A servo motor's stator core, 50 mm long, is stacked from this sheet, 100 to a motor and 3,000,000 a year. Inside it turns an eight-pole rotor 72 mm across, at up to 3000 rpm and 14.3 N m; it carries twelve coils of 70 turns of 0.67 mm wire, one round each tooth, laid by a needle 2 mm wide. Measured from the axis, an aluminium housing bored to 122 mm goes over the stack at 180 °C and must still grip it at 100 °C, a 3 mm pin reaches in to 58.8 mm radius at 180° to clock it, and a 1.8 mm peg of the coil insulator enters at 54 mm radius and 0°.

Eight poles at 3000 rpm reverse the flux at 200 Hz, so the sheet is 0.5 mm electrical steel, M400-50A. Three million a year call for a progressive die.

The 74 mm bore leaves a 1 mm air gap. Twelve parallel-sided teeth, 13 mm wide, end in shoes about 3 mm thick. The slot mouths are 3 mm, which passes the needle with 0.5 mm to spare on each side. Behind the slots the yoke is 5.2 mm at its thinnest.

The outside is 122.16 mm. Between 20 and 100 °C the housing outgrows the core by 11 × 10⁻⁶ × 122 × 80 = 0.11 mm, so 0.05 mm of grip is left and no key has to carry torque. The notch for the pin reaches in to 58.5 mm radius, 0.3 mm past its tip. It lies behind a tooth, where the yoke is deeper. A 2 mm hole takes the peg.

The part in CadQuery (millimetres):

```python
"""Stator lamination."""

import math
import cadquery as cq

BORE = 122
DOWEL_D = 3
STATOR_SHEET, STATOR_BORE = 0.5, 74
STATOR_FIT = 0.16                   # the housing is shrunk on at 180 C; at 100 C it still holds over 100 N m, and at -20 C its thinnest wall bears 150 MPa
STATOR_NOTCH_W, STATOR_NOTCH_DEPTH = DOWEL_D + 0.05, 2.5
TEETH, TOOTH_W, SLOT_MOUTH, PUNCH_R = 12, 13, 3, 0.3
SHOE_AT, YOKE_AT = 39.5, 54         # along the tooth, from the axis
TOOTH_PITCH = 360 / TEETH
CORE_HOLE_D = 2


def tan(angle):
    return math.tan(math.radians(angle))


def turned(point, angle):
    """A point turned about the axis."""
    c, s = math.cos(math.radians(angle)), math.sin(math.radians(angle))
    return (point[0] * c - point[1] * s, point[0] * s + point[1] * c)


def punch(corners):
    """A polygon as thick as the sheet; a third number rounds that corner."""
    body = cq.Workplane("XY").polyline([corner[:2] for corner in corners]).close().extrude(STATOR_SHEET)
    for radius in {corner[2] for corner in corners if len(corner) == 3}:
        spots = [(*corner[:2], STATOR_SHEET / 2) for corner in corners if corner[2:] == (radius,)]
        edges = [body.edges(cq.selectors.NearestToPointSelector(spot)).val() for spot in spots]
        body = body.newObject(edges).fillet(radius)
    return body


SLOT_MIDDLE = TOOTH_PITCH / 2


def slot_edge(along, gap):
    """How far from a tooth's middle a point lies that leaves that gap to its image across the slot."""
    return along * tan(SLOT_MIDDLE) - gap / 2 / math.cos(math.radians(SLOT_MIDDLE))


def slot_corners():
    """The slot that follows the first tooth, from its mouth round to its mouth."""
    flank = TOOTH_W / 2
    side = [
        (STATOR_BORE / 2 - 4, slot_edge(STATOR_BORE / 2 - 4, SLOT_MOUTH)),
        (SHOE_AT, slot_edge(SHOE_AT, SLOT_MOUTH), PUNCH_R),
        (SHOE_AT, flank, PUNCH_R),
        (YOKE_AT, flank, PUNCH_R),
    ]
    images = [(*turned((x, -y), TOOTH_PITCH), *r) for x, y, *r in side[::-1]]
    return [*side, (YOKE_AT, slot_edge(YOKE_AT, 0)), *images]


STATOR_NOTCH = [(-BORE / 2 + depth, side * STATOR_NOTCH_W / 2, PUNCH_R) for side, depth in ((1, STATOR_NOTCH_DEPTH), (-1, STATOR_NOTCH_DEPTH), (-1, -0.6), (1, -0.6))]
CORE_HOLE = (YOKE_AT, 0)

lamination = (
    cq.Workplane("XY")
    .circle((BORE + STATOR_FIT) / 2)
    .circle(STATOR_BORE / 2)
    .moveTo(*CORE_HOLE)
    .circle(CORE_HOLE_D / 2)
    .extrude(STATOR_SHEET)
    .cut(punch(STATOR_NOTCH))
)

slot = punch(slot_corners())
for tooth in range(TEETH):
    lamination = lamination.cut(slot.rotate((0, 0, 0), (0, 0, 1), tooth * TOOTH_PITCH))

result = lamination
```
